- Carries drive from a belt pulley to a mitre gear inside a robot's wrist.
- Datum: the point where the two gears' axes cross, measured along this shaft.
- Mitre gear: 8 mm bore with a 2 mm keyway, from 7.8 to 20 mm.
- Two 688 ball bearings, 8 mm bore: 20 to 25 mm and 38.5 to 43.5 mm.
- Shaft seal 8 × 14 × 4, from 34.3 to 38.3 mm. It keeps grease from the belt.
- Pulley: 8 mm bore with a 2 mm keyway, from 43.5 to 56.4 mm, belt middle at 53.1 mm.
- Beyond the pulley, 1.5 mm is free.
- Gear and pulley are each held along the shaft by an M3 set screw, at 16 and 46.5 mm, a quarter turn from the keyway.
- Torque up to 0.66 N m, both ways. Side load at the belt up to 140 N. Speed up to 6,800 rpm.
- Quantity: 400 a year.

Every neighbour has an 8 mm bore, so a plain shaft without steps will do. I cut it from hardened, ground shafting. The bought surface already suits the bearings and the seal's lip, and no grinding is left for the shop.

It runs from 7.8 to 56.4 mm, flush with gear and pulley, with a polished cone at the gear's end and a 0.3 mm chamfer at the pulley's.

Two keyseats are milled on the same side, in one clamping. Each is 2 mm wide, 8 mm long and 1.2 mm deep, for a standard key. They lie from 10.5 to 18.5 mm and from 46 to 54 mm, clear of the bearings and the seal.

At assembly the gear's end goes in first, through the seal, and must not cut the lip. A 0.3 mm chamfer would only bring the end down to 7.4 mm, 0.9 mm too wide, so the cone is 2 mm long and runs from 8 down to 6.5 mm. The gear's keyseat passes the lip too, and sharp edges could cut it, so they have a 0.2 mm round. The cone ends at 9.8 mm, short of the keyseat, and leaves the gear 10.2 mm of full shaft to sit on.

The belt pulls 12 mm outside the nearer bearing's middle. The bending stress is 32 × 140 × 12.1 / (π × 8³) = 34 N/mm², and torsion adds about 7. Both are low for this steel.

CAD program (CadQuery, mm):

```python
"""Cross shaft."""

import cadquery as cq

KEY = 2, 8, 1.2  # DIN 6885 A 2 x 2 x 8: width, length, depth in the shaft
CROSS_SHAFT, GEAR_KEY, PULLEY_KEY = (8, 7.8, 56.4), 14.5, 50  # diameter, from, to; the middles of the keys
LIP_CONE, LIP_ROUND = (6.5, 2), 0.2  # they spare the seal's lip: the polished cone's small end and length; the round on the edges of the gear's keyseat

CROSS_SHAFT_PROFILE = [
    (0, CROSS_SHAFT[1]),
    (LIP_CONE[0] / 2, CROSS_SHAFT[1]),
    (CROSS_SHAFT[0] / 2, CROSS_SHAFT[1] + LIP_CONE[1]),
    (CROSS_SHAFT[0] / 2, CROSS_SHAFT[2]),
    (0, CROSS_SHAFT[2]),
]

shaft = (
    cq.Workplane("XZ")
    .polyline(CROSS_SHAFT_PROFILE)
    .close()
    .revolve(360, (0, 0, 0), (0, 1, 0))
    .faces(">Z")
    .edges()
    .chamfer(0.3)
    .rotate((0, 0, 0), (0, 0, 1), 180)  # half a turn keeps the surface's seam out of the keyseats
)

# The keyseats on the +x side of the shaft
key_seats = (
    cq.Workplane("YZ", origin=(CROSS_SHAFT[0] / 2 - KEY[2], 0, 0))
    .pushPoints([(0, GEAR_KEY), (0, PULLEY_KEY)])
    .slot2D(KEY[1], KEY[0], 90)
    .extrude(KEY[0])
)
shaft = shaft.cut(key_seats)

# The round on the outer edges of the gear's keyseat
shaft = shaft.edges(
    cq.selectors.BoxSelector(
        (CROSS_SHAFT[0] / 2 - 0.5, -KEY[0], GEAR_KEY - KEY[1] / 2 - 0.1),
        (CROSS_SHAFT[0] / 2 + 0.5, KEY[0], GEAR_KEY + KEY[1] / 2 + 0.1),
    )
).fillet(LIP_ROUND)

result = shaft
```
